A sprung bolt locks a trolley's folding handle upright, without play. Heights are from the pivot axis.

It slides in a 20 mm bore in the handle's foot, from -19.5 to 46. Below, in the deck, a groove is 15 wide at its mouth (-22.5) and 12 deep, its sides closing by 9 degrees each; there it holds 5.9 kN fore and aft. A spring, 17 across, presses on it at 28, and above that the foot has a 14.5 hole.

A 9.95 mm pivot pin, fixed to the deck, crosses the bolt. It has a flat on its front, 3.5 from its axis. Lifted 9, the bolt must let the handle fold and then be held up by the pin's round; from 7 of lift it should find that place by itself.

A 6 x 12 bar on edge lifts it at 71, 2.5 rearward, and with it a like bolt in the handle's other foot. A 5 mm cross pin sits at 14. At 81 a 5 mm cable comes in and passes in front, its middle 7 from the bolt's axis. 800 yearly.

Everything round is turned from heat-treated 42CrMo4: a body of 19.94, so 0.06 of play, and a 14 mm stem to 81. The rest is milled.

The wedge copies the groove's 9 degrees and ends at -30.5, 4 mm above its floor, so it always seats on its flanks. It sticks only if friction exceeds tan 9° = 0.158. A 4 mm root radius eases the corner above it.

A keyhole goes round the pivot pin. Its neck is 9 wide and passes the pin only with the flat in line, across 8.5. Its lower end is 10.3 wide and takes the full round, which then holds the bolt up as the handle turns. A 25 degree shoulder between them leads the pin across from about 7 of lift.

The eye for the bar is 0.25 larger all round, so each wedge seats by itself. Above 60 the stem's front is cut flat for the cable.

The part in CadQuery (millimetres):

```python
"""Lock bolt."""

import math
import cadquery as cq

LEAD_IN = 0.5
DECK_T = 2.5
PIVOT_H, PIVOT_D = 20, 10
BOLT_BORE, BOLT_PLAY, BOLT_LIFT = 20, 0.06, 9
BOLT_D, BOLT_TIP, BOLT_TOP = BOLT_BORE - BOLT_PLAY, -30.5, 28
WEDGE_W, WEDGE_ANGLE, WEDGE_ROOT, WEDGE_LEAD = 15, 9, 4, 1  # width at the socket's top, slope of each flank, root radius, chamfer
WEDGE_AT, WEDGE_SLOPE = -PIVOT_H - DECK_T, math.tan(math.radians(WEDGE_ANGLE))
STEM_D, STEM_TOP, STEM_FLAT_Y, STEM_FLAT_H = 14, 81, -3.5, 60  # the flat lets the cable by
PIVOT_PLAY = 0.05
KEYHOLE_D, KEYHOLE_W, KEYHOLE_TOP = PIVOT_D + 0.3, 9, 4
KEYHOLE_Y, KEYHOLE_AT = (KEYHOLE_D - KEYHOLE_W) / 2, (KEYHOLE_D - PIVOT_D) / 2 - BOLT_LIFT
BOLT_HOLD, KEYHOLE_RAMP = 7, 25  # the keyhole's sloping shoulder takes the pin as the wedge rides over the socket's lip, so a bar let go early can't jam the pin's flat
KEYHOLE_NECK = -BOLT_HOLD - (KEYHOLE_D - PIVOT_D + PIVOT_PLAY) / 2 / math.sin(math.radians(KEYHOLE_RAMP))  # upper centre of its wide part
LOCK_PIN_D = 5
LOCK_PIN_H = 14
RELEASE = (6, 12)
RELEASE_R = 2
RELEASE_Y = 2.5
RELEASE_H = 71
EYE_PLAY = 0.25  # all round the bar, in each stem

r, stem, tip = BOLT_D / 2, STEM_D / 2, WEDGE_W / 2 - (WEDGE_AT - BOLT_TIP) * WEDGE_SLOPE
root = WEDGE_AT + WEDGE_ROOT
bolt = (
    cq.Workplane("XZ")
    .polyline([(0, BOLT_TIP), (r - WEDGE_LEAD, BOLT_TIP), (r, BOLT_TIP + WEDGE_LEAD), (r, BOLT_TOP - LEAD_IN), (r - LEAD_IN, BOLT_TOP), (stem, BOLT_TOP),
               (stem, STEM_TOP - LEAD_IN), (stem - LEAD_IN, STEM_TOP), (0, STEM_TOP)])
    .close()
    .revolve(360, (0, 0, 0), (0, 1, 0))
)

flank = (
    cq.Workplane("YZ")
    .polyline([(tip - WEDGE_LEAD, BOLT_TIP), (BOLT_BORE, BOLT_TIP), (BOLT_BORE, root), (WEDGE_W / 2 + WEDGE_ROOT * WEDGE_SLOPE, root), (tip + WEDGE_LEAD * WEDGE_SLOPE, BOLT_TIP + WEDGE_LEAD)])
    .close()
    .extrude(BOLT_D, both=True)
    .edges("|X").edges(">Z").edges("<Y")
    .fillet(WEDGE_ROOT)
)

wide, ramp = KEYHOLE_D / 2, math.radians(KEYHOLE_RAMP)
narrow = KEYHOLE_Y - KEYHOLE_W / 2  # the narrow part's side under the shoulder
keyhole = (
    cq.Workplane("YZ")
    .moveTo(wide, KEYHOLE_AT)
    .lineTo(wide, KEYHOLE_TOP)
    .threePointArc((KEYHOLE_Y, KEYHOLE_TOP + KEYHOLE_W / 2), (narrow, KEYHOLE_TOP))
    .lineTo(narrow, KEYHOLE_NECK + (wide + narrow * math.cos(ramp)) / math.sin(ramp))
    .lineTo(-wide * math.cos(ramp), KEYHOLE_NECK + wide * math.sin(ramp))  # the shoulder
    .threePointArc((-wide * math.cos(ramp / 2), KEYHOLE_NECK + wide * math.sin(ramp / 2)), (-wide, KEYHOLE_NECK))
    .lineTo(-wide, KEYHOLE_AT)
    .threePointArc((0, KEYHOLE_AT - wide), (wide, KEYHOLE_AT))
    .close()
    .extrude(BOLT_D, both=True)
)

lock_pin = cq.Workplane("YZ").center(0, LOCK_PIN_H).circle(LOCK_PIN_D / 2).extrude(BOLT_D, both=True)

release = (
    cq.Workplane("YZ")
    .center(RELEASE_Y, RELEASE_H)
    .rect(RELEASE[0] + 2 * EYE_PLAY, RELEASE[1] + 2 * EYE_PLAY)
    .extrude(BOLT_D, both=True)
    .edges("|X")
    .fillet(RELEASE_R + EYE_PLAY)
)

stem_flat = (
    cq.Workplane("YZ")
    .center(STEM_FLAT_Y - STEM_D / 2, STEM_FLAT_H + STEM_TOP / 2)
    .rect(STEM_D, STEM_TOP)
    .extrude(BOLT_D, both=True)
    .edges("|X")
    .fillet(WEDGE_ROOT)
)

result = (
    bolt
    .cut(flank)
    .cut(flank.mirror("XZ"))
    .cut(keyhole)
    .cut(lock_pin)
    .cut(release)
    .cut(stem_flat)
)
```
